- Centre piece of a universal joint at the foot of a leg; its two axes cross at right angles in one point, the datum.
- First axis, x: a 10 mm pivot in two flanged bushes, 12 mm outside, flanges 18 x 1. The bracket's ears are 24.2 mm apart.
- Second axis, y: two ground trunnions, 9.99 mm, tips 7.5 mm from the centre, each with a locking groove centred 12 mm from it. They stay fixed in this part.
- The trunnions turn in a fork whose ears are 47.8 mm apart inside. The fork's plate passes 17 mm from the centre.
- Swing: 74° about x, 64° about y.
- Peak 3.8 kN along the leg; about 15 kN in a rare hard stop.
- Worn bushes must be replaceable.
- 360 a year.

Two axes that must cross truly call for one solid piece, so this is a C45 block, milled and reamed, then blackened.

It is 22 mm square and 46 mm long. The 22 leaves 0.1 mm at each bush flange between the ears. It also keeps the corners 15.6 mm from the centre, clear of the fork plate at 17. The 46 leaves 0.9 mm to each fork ear.

The trunnion bore is reamed 9.97 mm right through, so both trunnions lie in line and press in with 0.02 mm of interference. They sit 15.5 mm deep, about one and a half diameters, and stop 1.5 mm short of the pivot bushes.

A press fit alone could creep under reversing load. An M4 set screw therefore reaches each trunnion's groove from one face. Its hole clears the bush flange by 1 mm, and backing it off frees the trunnion when bushes are changed.

The model, in build123d:

```python
"""Cross."""

from build123d import *

LEAD_IN, BUSH_LEAD_IN = 0.5, 1  # the larger one clears the radius under a rolled flange
SET_D = 4
CROSS_X, CROSS_Y, CROSS_CHAMFER = 22, 46, 2
PIVOT_BUSH_D = 12
TRUNNION_IN = 15.5
TRUNNION_GROOVE_AT = 4.5
TRUNNION_SEAT_D = 9.97  # reamed right through, so that both trunnions are in line
LOW = (Align.CENTER, Align.CENTER, Align.MIN)


def turned(*profile):
    """A round body about z, from its half section: (diameter, z) corners."""
    with BuildPart() as part:
        with BuildSketch(Plane.XZ):
            Polygon(*[(d / 2, z) for d, z in profile], align=None)
        revolve(axis=Axis.Z)
    return part.part


def seat_bore(d, length, lead_in=LEAD_IN):
    """A reamed through hole with a lead-in at both ends, centred on z = 0."""
    mouth, end = d + 2 * lead_in, length / 2
    return turned((0, -end), (mouth, -end), (d, lead_in - end), (d, end - lead_in), (mouth, end), (0, end))


TRUNNION_LOCKS = [Location((0, s * (CROSS_Y / 2 - TRUNNION_IN + TRUNNION_GROOVE_AT), 0), (0, 90, 0)) for s in (-1, 1)]

with BuildPart() as cross:
    Box(CROSS_X, CROSS_Y, CROSS_X)
    chamfer(cross.edges().filter_by(Axis.X), CROSS_CHAMFER)
    with Locations(Rot(0, 90, 0)):
        add(seat_bore(PIVOT_BUSH_D, CROSS_X, BUSH_LEAD_IN), mode=Mode.SUBTRACT)
    with Locations(Rot(90, 0, 0)):
        add(seat_bore(TRUNNION_SEAT_D, CROSS_Y), mode=Mode.SUBTRACT)
    with Locations(*TRUNNION_LOCKS):
        Cylinder(SET_D / 2, CROSS_X / 2, align=LOW, mode=Mode.SUBTRACT)

result = cross.part
```
